Between the legs of a toy robot, the inner face of the right thigh needs a contrasting cover below the hip joint. Taking distances inward from the leg's middle plane, backward from its centre and up from the floor, the thigh's surface is 18.4 mm in at height 120, 17.8 at 133 and 16.8 at 145, with two 2.1 mm holes at height 127, 7 mm ahead and 9 mm behind; a window for the leg's links opens from height 138.6 upward, between 14.5 mm ahead and 17 mm behind at the middle plane, grows by up to 0.9 mm each way towards the thigh's surface, and must stay clear. Beside the window the thigh's inner half ends at height 150. The fixed pelvis stands 22 mm in between heights 127 and 131, while the leg swings past it by 10° each way; there is no load beyond handling, and 200,000 are needed a year.

Only 3.9 mm lies between thigh and pelvis at height 127. A skin 1.3 mm thick uses part of it and leaves about 2.5 mm for the leg to swing past, with no raised detail on this side.

The lower edge is a shallow curve, lowest in the middle at about height 118. The upper part is cut out exactly as the thigh's window is, so the links pass both with the same clearance.

It is moulded in ABS and drawn inwards, away from the thigh. The core has the thigh's shape plus 0.04 mm for cement, so the skin lies close wherever the thigh is behind it. Only its two tips beside the window run on, about 7 mm above the thigh's edge at height 150, and stand free there. Two 2 mm pegs on the back enter the holes and hold it in place while the cement sets. They lie along the draw and need no slides.

CAD program (CadQuery, mm):

```python
"""Right inner hip trim."""

import math
import cadquery as cq

SLOPE = math.tan(math.radians(1))  # draft
SHUT_OFF = 3  # degrees: the lean of a window's edges, and of all steel that shuts on steel
TRIM = 1.3
CEMENT = 0.04
TRIM_PEG = 2
HIP_Z = 150
LINK_Y = 12
THIGH = ((107.5, -22.6, 24.6, 18.8, 22, 2.5, 2.4), (120, -22.3, 24.3, 18.4, 21.3, 2.5, 2.4), (133, -21.6, 23, 17.8, 20, 2.5, 2.4),
         (145, -19.5, 20.5, 16.8, 17.3, 2.5, 2.4), (155, -15, 16.5, 15, 12.8, 2.4, 2.3), (161, -9, 11.5, 12, 7.5, 2.2, 2.2))
HIP_TRIM = ((-1, 110), (-1, 161), (30, 124), (30, 110))
HIP_LOBE = ((-30, 127), (-19, 120, 8), (1, 118, 40), (21, 120, 8), (32, 127))
HIP_PEGS = ((-7, 127), (9, 127))
HIP_PEG_TIP = 15
BAR_EDGE = -14
COUNT = 13  # sections of a skin
OVERLAP = 5  # how far a skin runs on past the parting plane


def evened(rows, count):
    """Rows at even steps, on a smooth curve through the given ones."""
    steps = [math.hypot(b[0] - a[0], max(abs(v - u) for u, v in zip(a[1:5], b[1:5]))) for a, b in zip(rows, rows[1:])]
    rates = [[(v - u) / h for u, v in zip(a, b)] for a, b, h in zip(rows, rows[1:], steps)]
    slopes = [rates[0], *([2 * p * q / (p + q) if p * q > 0 else 0 for p, q in zip(a, b)] for a, b in zip(rates, rates[1:])), rates[-1]]
    out = []
    for i in range(count):
        s, k = i * sum(steps) / (count - 1), 0
        while k < len(steps) - 1 and s > steps[k]:
            s, k = s - steps[k], k + 1
        t, h = s / steps[k], steps[k]
        out.append([(1 + 2 * t) * (1 - t) ** 2 * a + t * (1 - t) ** 2 * h * p + t * t * (3 - 2 * t) * b + t * t * (t - 1) * h * q
                    for a, b, p, q in zip(rows[k], rows[k + 1], slopes[k], slopes[k + 1])])
    return out


def arch(row, draft):
    """Thirteen points of the inner half of a section, each with its outward normal. It leans in from the parting plane by the draft."""
    _, a0, a1, rise, _, n, _ = row
    middle, half = (a0 + a1) / 2, (a1 - a0) / 2
    lean, fine = min(draft * rise, 0.5 * half), []
    for k in range(201):
        t = k * math.pi / 200
        r = math.sin(t) ** (2 / n) if 0 < k < 200 else 0
        fine.append(complex(middle + (half - lean * r) * math.copysign(abs(math.cos(t)) ** (2 / n), math.cos(t)), rise * r))
    run = [0]
    for a, b in zip(fine, fine[1:]):
        run.append(run[-1] + abs(b - a))
    points = [fine[0]]
    for k in range(1, 12):
        s = run[-1] * k / 12
        i = sum(r <= s for r in run) - 1
        points.append(fine[i] + (fine[i + 1] - fine[i]) * (s - run[i]) / (run[i + 1] - run[i]))
    points.append(fine[-1])
    normals = [1, *(-1j * (b - a) / abs(b - a) for a, b in zip(points, points[2:])), -1]
    return points, normals, lean / rise


def skin(wall):
    """A smooth solid through the inner half of the thigh's rows.
    wall: how much further in it lies (out, if negative)."""
    rows = evened(THIGH, COUNT)
    near = [(max(i - 1, 0), min(i + 1, COUNT - 1)) for i in range(COUNT)]
    steep = [min(math.hypot(1, max(abs(rows[b][k] - rows[a][k]) for k in (1, 2)) / (rows[b][0] - rows[a][0])), 3) for a, b in near]
    arches = [arch(row, 1.5 * SLOPE * k) for row, k in zip(rows, steep)]
    sections = []
    for i, ((points, normals, lean), (a, b)) in enumerate(zip(arches, near)):
        shift, tilt = wall * (1 - 2 * i / (COUNT - 1)), SLOPE * (1 - 2 * i / (COUNT - 1))
        rates = [((q - p) / n).real / (rows[b][0] - rows[a][0]) for p, q, n in zip(arches[a][0], arches[b][0], normals)]
        points = [p - n * (wall * math.hypot(1, m) - m * shift) for p, n, m in zip(points, normals, rates)]
        step = sum(abs(q - p) for p, q in zip(points, points[1:])) / 12
        level = rows[i][0] + shift
        ways = [cq.Vector(way, -lean, way * tilt).normalized() * step for way in (1, -1)]
        places = [cq.Vector(p.imag, p.real, level + tilt * p.imag) for p in points]
        curve = cq.Edge.makeSpline(places, tangents=ways, parameters=list(range(13)), scale=False)
        back = cq.Vector(-OVERLAP, 0, -OVERLAP * tilt)
        corners = [places[-1], places[-1] + back, places[0] + back, places[0]]
        lines = [cq.Edge.makeLine(p, q) for p, q in zip(corners, corners[1:])]
        sections.append(cq.Wire.assembleEdges([curve, *lines]))
    return cq.Workplane(obj=cq.Solid.makeLoft(sections))


def hip_lobe():
    """The area above the lobe's line, drawn out with draft on its lower side."""
    outline = [*HIP_LOBE, (HIP_LOBE[-1][0], 170), (HIP_LOBE[0][0], 170)]
    face = cq.Face.makeFromWires(cq.Wire.makePolygon([cq.Vector(0, p[0], p[1]) for p in outline], close=True))
    for y, z, radius in HIP_LOBE[1:-1]:
        corner = min(face.Vertices(), key=lambda v: (v.Center() - cq.Vector(0, y, z)).Length)
        face = face.fillet2D(radius, [corner])
    return cq.Workplane(obj=cq.Solid.extrudeLinear(face, cq.Vector(30, 0, 30 * SLOPE)))


def hip_window():
    y0, y1, z0, z1 = BAR_EDGE - 0.5, LINK_Y + 5, HIP_Z - 11.4, HIP_Z + 25
    outline = cq.Sketch().rect(y1 - y0, z1 - z0).vertices().fillet(3)
    return (
        cq.Workplane("YZ", origin=(0, (y0 + y1) / 2, (z0 + z1) / 2))
        .placeSketch(outline)
        .extrude(30, taper=-SHUT_OFF)
    )


def hip_trim_blank():
    """A lobe on the inner side."""
    outline = cq.Workplane("XZ").polyline(HIP_TRIM).close().extrude(40, both=True)
    return skin(-TRIM).intersect(outline).intersect(hip_lobe()).cut(hip_window())


def hip_trim_seat():
    # the pegs of a trim, from their tips out through its shell
    pegs = (
        cq.Workplane("YZ", origin=(HIP_PEG_TIP, 0, 0))
        .pushPoints(HIP_PEGS)
        .circle(TRIM_PEG / 2)
        .extrude(9)
    )
    return skin(-CEMENT).cut(pegs)


result = hip_trim_blank().cut(hip_trim_seat())
```
